- Keeps a track wheel on its fixed axle at the tip of a robot's flipper. The wheel turns on two ball bearings; axle and cap stand still.
- Axle end: 20 mm across, flat, with an M8 thread 17 mm deep on the axis.
- Outer bearing: its inner ring is 27 mm across and stands still. The outer ring, the seal and the wheel's hub turn, with their faces level with the inner ring's.
- The axle's end stands 0.4 mm proud of those faces. This end play must remain after tightening, so that the balls aren't clamped.
- Load: up to 1.2 kN outward from the wheel, in a skid turn.
- The end is exposed to kerbs, stones and mud. The wheel must come off with a hand tool.
- Nothing limits the room outward.
- Yearly need: 40.

The cap has to stop the bearing's inner ring without touching anything that turns, and without squeezing the bearings. It seats on the axle's end, so the screw's clamping force passes into the axle and the 0.4 mm of play remains whatever the torque.

Its foot is 26 mm across: 3 mm wider than the axle all round, yet inside the 27 mm ring. The overlap is π/4 × (26² − 20²) = 217 mm², so 1.2 kN presses on it with 5.5 MPa. Aluminium 6061 is ample, and the part is turned from bar in one go. Above the foot it widens to 30 mm, and by then it stands clear of the turning seal.

An M8 x 30 cap screw bears 16 mm up and puts 14 mm of thread into the axle. Its head sits in a 15 mm counterbore, 3 mm below the rim, so that a kerb strikes the cap and not the socket.

The part in CadQuery (millimetres):

```python
"""Tip cap."""

import cadquery as cq

CLEAR = {3: 3.4, 4: 4.5, 5: 5.5, 6: 6.6, 8: 9, 10: 11, 12: 13.5}
CBORE = {4: 8, 5: 10, 6: 11, 8: 15, 10: 18}


cap = (
    cq.Workplane("XZ")
    .polyline([
        (CLEAR[8] / 2, 0),
        (13, 0),
        (13, 2),
        (15, 4),
        (15, 27 - 2),
        (15 - 2, 27),
        (CBORE[8] / 2, 27),
        (CBORE[8] / 2, 16),
        (CLEAR[8] / 2, 16),
    ])
    .close()
    .revolve(360, (0, 0, 0), (0, 1, 0))
)

result = cap
```
